To throw off a used tip, the thumb presses this button 12 mm down into the back of a pipette's handle, with up to 30 N. Heights are from the handle's rear rim, and other distances from the plunger's axis. The well below the rim is a teardrop. At -16.4, the button's lowest point, it has a front arc of 9.9 mm radius on the axis and a rear arc of 5.15 centred 16.6 behind, joined by tangents, and it widens upward. A lock knob turns in front, Ø21 from 8 up, with wings that sweep to 10.8 behind the axis. A Ø3 steel pushrod, knurled over its top 6 mm, stands 17 behind and ends at 11.1. Round it a Ø6 rubber buffer bears on the button's underside, at -4.4 when the button is up. The button must still stand above the rim when fully pressed. Gloved, damp hands use it; 20,000 a year.

The well and the knob leave a truncated teardrop, so the plan follows the well with 0.3 mm of room and is cut flat 10.95 mm behind the plunger's axis, just clear of the wings. The button is 18.4 mm high. It stands 14 mm above the rim at rest and 2 mm when pressed, so the thumb isn't pinched.

I mould it in ABS, parted on the underside, with sides that taper 0.6° and a rounded top edge. A solid block would sink as it cools, so a pocket of 8.6 × 2.4 mm, 15.5 deep, cores out the front and leaves a wall of 1.2 mm there.

The rod's hole is also 15.5 deep. Its lower part is loose and guides the rod in, and the last 6 mm are Ø2.96 and grip the knurl. The push goes straight onto the rod's end through a roof 2.9 mm thick, so the press fit only has to keep the button from coming off.

The part in OpenSCAD (millimetres):

```openscad
/*
Ejector button.

z runs up from the button's underside, which lies 4.4 below the handle's rear rim at rest; y runs back from the plunger's axis.
THUMB_TOP and THUMB_Z are heights above the handle's underside, 85.5 below that rim.
*/

$fn = 96;
eps = 0.01;

DRAFT = 0.6;
SLOPE = tan(DRAFT);
EJECT = 12;
HANDLE_L = 93;
FLOOR_T = 3.5;
ROOM_LOW = [9.25, 15.4, 4.2];
ROOM_TOP = [10.15, 17, 5.5];
WHEEL_Z = 45.2;
WHEEL_PITCH = 5.7;
DECK_T = 3;
CHAMBER_TOP = WHEEL_Z + 3 * WHEEL_PITCH;
COLLET_Z = CHAMBER_TOP + DECK_T;
PUSH_Y = 17;
PUSH_D = 3;
KNURL_L = 6;
THUMB_TOP = 99.5;
THUMB_Y = 10.95;
THUMB_HOLE = 15.5;
ABSORBER_L = 4;
POCKET_Y = THUMB_Y + 2.4;
POCKET = [8.6, 2.4];  // cores out the button
LUG_TOP = COLLET_Z - PUSH_Y * SLOPE;
THUMB_Z = LUG_TOP + EJECT + ABSORBER_L;
CORNER_R = 1;
TOP_R = 0.7;

function blend(low, top, share, less) =
    low + (top - low) * share - [less, 0, less];

function room(z, less = 0) =
    blend(ROOM_LOW, ROOM_TOP, (z - FLOOR_T) / (HANDLE_L - FLOOR_T), less);

height = THUMB_TOP - THUMB_Z;
rear = room(THUMB_Z - EJECT, 0.3);
front_r = rear[0];
rear_y = rear[1];
rear_r = rear[2];

// The rear of a teardrop, cut off flat at THUMB_Y
lean = asin((front_r - rear_r) / rear_y);
rx = rear_r * cos(lean);
ry = rear_y + rear_r * sin(lean);
flat_x = rx + (ry - THUMB_Y) * tan(lean);
corner_x = flat_x - CORNER_R * (1 + sin(lean)) / cos(lean);

// Drafted post of radius r at the foot, rounded at the top
module post(r) {
    arc_x = r - (height - TOP_R) * SLOPE - TOP_R / cos(DRAFT);
    steps = 24;
    rotate_extrude()
        polygon(concat(
            [[0, 0], [r, 0]],
            [for (i = [0 : steps])
                let (a = DRAFT + (90 - DRAFT) * i / steps)
                [arc_x + TOP_R * cos(a), height - TOP_R + TOP_R * sin(a)]],
            [[0, height]]
        ));
}

module button() {
    hull() {
        for (x = [-corner_x, corner_x])
            translate([x, THUMB_Y + CORNER_R, 0])
                post(CORNER_R);
        translate([0, rear_y, 0])
            post(rear_r);
    }
}

module pocket() {
    end_r = POCKET[1] / 2;
    end_x = POCKET[0] / 2 - end_r;
    hull()
        for (x = [-end_x, end_x])
            translate([x, POCKET_Y, -eps])
                cylinder(
                    h = THUMB_HOLE + eps,
                    r1 = end_r + eps * SLOPE,
                    r2 = end_r - THUMB_HOLE * SLOPE
                );
}

module bore() {
    r = PUSH_D / 2;
    grip = THUMB_HOLE - KNURL_L;
    translate([0, PUSH_Y, 0])
        rotate_extrude()
            polygon([
                [0, -eps],
                [r + 0.15, -eps],
                [r + 0.15, 0],
                [r + 0.05, grip - 0.3],
                [r - 0.02, grip],
                [r - 0.02, THUMB_HOLE],
                [0, THUMB_HOLE]
            ]);
}

difference() {
    button();
    pocket();
    bore();
}
```
